In a circuit breaker's trip mechanism, a small plastic lever has to swing freely on a plastic carrier, and a plastic indicator flag has to stay fixed to the carrier's other side. One piece does both jobs.
- Datum: the face of the carrier's boss, 3.3 mm across, on which the lever turns.
- Above it lies the lever, 2.8 mm thick with a 2.4 mm hole. It needs 0.2 to 0.4 mm of end play and must never be pinched.
- Below it come 6.3 mm of carrier and then 1.2 mm of flag, both with 1.9 mm holes.
- The case walls are 5.6 mm above the datum and 9.8 mm below.
- The lever pushes sideways with up to 41 N, at the middle of its thickness.
- The joint is closed once, from the flag's side, and is never opened. The flag is unfilled nylon and must not crack.
- 2,000,000 a year.

A plain rivet would clamp the lever as it closed. I use a shouldered one, cold headed from low-carbon steel and zinc plated. The shoulder is 2.3 mm in diameter and 3.1 mm long. It seats on the carrier's boss and leaves the 2.8 mm lever 0.3 mm of end play once the tail is set.

The 3 mm head overlaps the lever's 2.4 mm hole by 0.3 mm all round. Below the shoulder, a 1.8 mm shank passes 7.5 mm through carrier and flag. It bends most where it leaves the shoulder: 41 N acts 1.5 mm above the boss, so bending is 41 x 1.5 / 0.57 = 108 MPa, which mild steel carries.

The tail is hollow, 1.2 mm in bore and 1 mm deep. Its 0.3 mm wall rolls outward under far less force than a solid 1.8 mm end would need, which spares the nylon flag. The rolled rim is 3 mm across and covers the 1.9 mm hole.

CAD program (CadQuery, mm):

```python
"""Lever rivet. A hollow-tailed shoulder rivet as set, head down: it holds the flag on the carrier, and the lever turns on its shoulder.

Z = 0 is the head's outer face and Z points toward the flag, so the face of the carrier's boss is at Z = 3.6.
FLAG_Z and LEVER_Z are heights from the middle of the case, rising toward the lever; there the boss's face is at 2.1.
"""

import cadquery as cq

PLAY = 0.1
FLAG_Z = (-5.4, -4.2)
LEVER_Z = (2.2, 5)
STUD_D, STUD_SHANK, STUD_HEAD, STUD_RIM, STUD_BORE = 2.3, 1.8, (3, 0.5), (3, 0.3), (1.2, 1)

result = (
    cq.Workplane("XY")
    .circle(STUD_HEAD[0] / 2)
    .extrude(STUD_HEAD[1])
    .faces(">Z")
    .workplane()
    .circle(STUD_D / 2)
    .extrude(LEVER_Z[1] - LEVER_Z[0] + 3 * PLAY)
    .faces(">Z")
    .workplane()
    .circle(STUD_SHANK / 2)
    .extrude(LEVER_Z[0] - PLAY - FLAG_Z[0])
    .faces(">Z")
    .workplane()
    .circle(STUD_RIM[0] / 2)
    .extrude(STUD_RIM[1])
    .faces(">Z")
    .workplane()
    .hole(*STUD_BORE)
)
```
